A farm gearbox must show its type, ratio and oil for as long as it is in service, through rain, oil and pressure washing. The plate sits on a flat painted iron surface.

- The free strip between two raised pads is 59.5 mm long. Across it there is 50 mm between an oil plug's seat and the edge of the box.
- Two drive-rivet holes are ready in the iron, 53 mm apart along the strip and both 13 mm from the edge of the box. The rivets are 1.8 mm in diameter, 4.8 mm long, with 3.2 mm heads 1.2 mm high.
- The machine's mounting plate may lie 3.2 mm above the surface. Plate and rivet heads must stay below it.
- It carries no load.
- Yearly need: 3,000.

Printed aluminium sheet outlasts a paper or film label under oil and washing, and 5052-H32 does not rust. The plate is cut flat from sheet, with nothing to bend.

It is 59 x 24 mm, nearly the full length of the strip, because the rivet holes are already 53 mm apart. That leaves 1.9 mm of metal between each hole and the end of the plate.

Thickness is 0.5 mm. With the 1.2 mm rivet heads the stack is 1.7 mm high, 1.5 mm below the mounting plate, and 4.3 mm of each rivet remains in the iron.

The holes are 2.2 mm, loose on the rivets but well covered by their 3.2 mm heads. The corners are rounded to 1 mm so that they do not catch hands or cloths.

The model, in CadQuery:

```python
"""Nameplate."""

import cadquery as cq

PLATE_W = 24
PLATE_L = 59
PLATE_T = 0.5
PLATE_R = 1
RIVET_SPAN = 53
RIVET_HOLE = 2.2

result = (
    cq.Workplane("XY")
    .box(PLATE_W, PLATE_L, PLATE_T, centered=(True, True, False))
    .edges("|Z")
    .fillet(PLATE_R)
    .faces(">Z")
    .workplane(origin=(0, 0, PLATE_T))
    .pushPoints([(0, -RIVET_SPAN / 2), (0, RIVET_SPAN / 2)])
    .hole(RIVET_HOLE)
)
```
